Below the optics of a laser welding gun, a short tubular piece joins the gun's body to an adjustable nozzle tube. Heights are measured down from the body's lower face.

- The body has an M20 x 1 thread. Nothing may reach more than 10 mm up into it, where the gas enters. A nylon-tipped screw bears on the thread 5 mm up.
- The nozzle tube has an M16 x 1 thread. Its upper end stands at 18 mm and must move 4 mm either way to set the focus. A lock nut on it tightens against this part's lower end, at 29 mm.
- The beam is under 7 mm wide here. Argon at 0.5 bar flows round it.
- A caught nozzle can be pushed sideways with 170 N, 126 mm below the face.
- Heat and spatter from the weld; hand spanners for service.
- 300 a year.

All its features but two spanner flats are round or threaded, so it is a lathe part with the flats milled, in free-machining 303 stainless steel to stand the heat and spatter, then passivated.

An 8 mm nose screws into the body, 2 mm short of the gas inlet, and a 22 mm shoulder stops on the face. The locking screw, 5 mm up, meets the nose's thread. Behind the thread is an 18 mm relief, the weakest section with its 13 mm bore. There 170 N x 126 mm = 21 N m gives about 50 MPa, which 303 takes easily.

The M16 x 1 thread starts at the lower end and runs up 16 mm, to 1 mm beyond the nozzle tube's highest position. At the lowest position 7 mm of thread still engages. The 13 mm bore above leaves the beam about 3 mm on every side for the gas.

Two flats, 20 mm across and 7 mm long, hold the barrel while the lock nut is turned.

The model, in build123d:

```python
"""Lens barrel. z points down, and the lower face of the gun's body lies at z = 56."""

import math
from build123d import *

LEAD_IN, EDGE = 0.5, 0.3
FINE = 1  # pitch of the gun's threads
BARREL_LEG = 56
BEAM = 15
GUN_THREAD = 20
NOSE_LENGTH = 8
FOCUS_RANGE = 4
BARREL = 22
BARREL_END = 85
NOZZLE = 16
NOZZLE_START = 74
BARREL_FLATS = (20, BARREL_END - 7, BARREL_END)
UP = (Align.CENTER, Align.CENTER, Align.MIN)


def chamfered(outline):
    """A lathe outline of (diameter, z) or (diameter, z, chamfer) corners as plain (diameter, z) points."""
    points = []
    for k, (d, z, *size) in enumerate(outline):
        for other in (outline[k - 1], outline[(k + 1) % len(outline)]) if size else ():
            share = size[0] / math.hypot((other[0] - d) / 2, other[1] - z)
            points.append((d + (other[0] - d) * share, z + (other[1] - z) * share))
        if not size:
            points.append((d, z))
    return points


def half_section(outline):
    """The sketch that revolves about z into a turned piece."""
    return Plane.XZ * Face(Wire.make_polygon([(d / 2, z) for d, z in chamfered(outline)]))


def cut_flats(across, start, end):
    """Two flats for a spanner."""
    with Locations((0, 0, start)):
        with GridLocations(2 * across, 0, 2, 1):
            Box(across, 2 * across, end - start, align=UP, mode=Mode.SUBTRACT)


def screwed_nose(shoulder):
    """The thread and its relief on an end that screws into the gun's body."""
    relief = GUN_THREAD - 2 * FINE
    return [(GUN_THREAD, shoulder - NOSE_LENGTH, 0.7), (GUN_THREAD, shoulder - 2), (relief, shoulder - 2), (relief, shoulder)]


def lens_barrel_outline():
    start, tapped = BARREL_LEG - NOSE_LENGTH, NOZZLE_START - FOCUS_RANGE - 1
    return [*screwed_nose(BARREL_LEG), (BARREL, BARREL_LEG, EDGE), (BARREL, BARREL_END, LEAD_IN), (NOZZLE, BARREL_END), (NOZZLE, tapped), (NOZZLE - FINE, tapped),
            (NOZZLE - FINE, tapped - 3), (BEAM - 2, tapped - 3), (BEAM - 2, start)]


with BuildPart() as part:
    revolve(half_section(lens_barrel_outline()), Axis.Z)
    cut_flats(*BARREL_FLATS)

result = part.part
```
